- The shelf on which a DSLR stands in a flying gimbal. A bar at the hot shoe steadies the camera from above.
- Datum: the rear face of the ring that carries the shelf, the camera's underside and the lens's centre line.
- Ring: 5 mm thick, with two 3.3 mm holes 14 mm each side of the centre line and 3.5 mm below the camera; M3 × 10 screws from the front.
- Camera: 1/4-20 thread 62 mm behind the ring, 5.5 mm deep; the screw should enter 4.5 mm. The camera must slide at least 1.5 mm ahead and 7 mm back for balance.
- A sensor board, 33 × 34 mm, lies flat under the shelf, centred 26 mm behind the ring, with M2 screws for it and its cover. The board's two are 13 mm left of the centre line, seen from behind, and 12.5 and 39.5 mm behind the ring; the cover's two are on the centre line, 3 and 49 mm behind the ring.
- Load: 1.6 kg at 3 g.
- 200 a year.

The ring's screws lie 3.5 mm below the camera, so a shelf 7 mm thick has them in the middle of its front edge, with 2 mm of metal above and below the M3 threads. The tripod screw is then 11.5 mm long. The shelf is milled from 6061 bar, 40 mm wide and 80 mm long.

The tripod screw runs in a 6.6 mm slot that lets the camera move 2 mm ahead and 8 mm back.

A 23 × 26 mm window lies over the sensor board and takes out about 11 g. It makes the weakest section, 17 mm wide. Suppose the whole 47 N hung on the tripod screw, at most 57 mm behind the window's front edge. The stress would be 2.7 N m over 139 mm³, or 19 MPa, even without the upper bar.

Four M2 threads round the window hold the board and its cover. The rear corners are rounded to 10 mm.

The part in CadQuery (millimetres):

```python
"""Camera shelf.

x = 0 is the lens's centre line, y = 0 lies 35 mm behind the ring's rear face, and z = 0 is the shelf's underside, 7 mm below the camera's. y runs to the rear.
"""

import cadquery as cq

PITCH = {2: 0.4, 2.5: 0.45, 3: 0.5, 4: 0.7}
SLIDE_AHEAD = 2
SLIDE_BACK = 8
WING_Y = -35
TRIPOD_Y = 27
SHELF_W, SHELF_T, SHELF_END, SHELF_SCREW_X = 40, 7, 45, 14
SENSOR_Y = -9
SENSOR_SCREWS = [(-13, -13.5), (-13, 13.5)]
LID_SCREW_Y = 23


def tapped(face, m, depth):
    """A blind thread, drilled three pitches deeper."""
    return face.cboreHole(m - PITCH[m], m, depth, depth + 3 * PITCH[m])


shelf = (
    cq.Workplane("XY", origin=(0, WING_Y, 0))
    .box(SHELF_W, SHELF_END - WING_Y, SHELF_T, centered=(True, False, False))
    .edges("|Z and >Y")
    .fillet(10)
)

# for the 1/4-20 UNC tripod screw
shelf = (
    shelf.faces(">Z")
    .workplane(origin=(0, 0, 0))
    .center(0, TRIPOD_Y + (SLIDE_BACK - SLIDE_AHEAD) / 2)
    .slot2D(SLIDE_AHEAD + SLIDE_BACK + 6.6, 6.6, 90)
    .cutThruAll()
)

window = cq.Sketch().rect(23, 26).vertices().fillet(4.5)
shelf = (
    shelf.faces(">Z")
    .workplane(origin=(0, 0, 0))
    .center(2.5, SENSOR_Y)
    .placeSketch(window)
    .cutThruAll()
)

shelf = tapped(
    shelf.faces("<Y")
    .workplane(origin=(0, 0, SHELF_T / 2))
    .pushPoints([(SHELF_SCREW_X, 0), (-SHELF_SCREW_X, 0)]),
    3,
    7,
)

screws = SENSOR_SCREWS + [(0, LID_SCREW_Y), (0, -LID_SCREW_Y)]
shelf = (
    shelf.faces(">Z")
    .workplane(origin=(0, 0, 0))
    .pushPoints([(-x, SENSOR_Y + y) for x, y in screws])
    .hole(2)
)

result = shelf
```
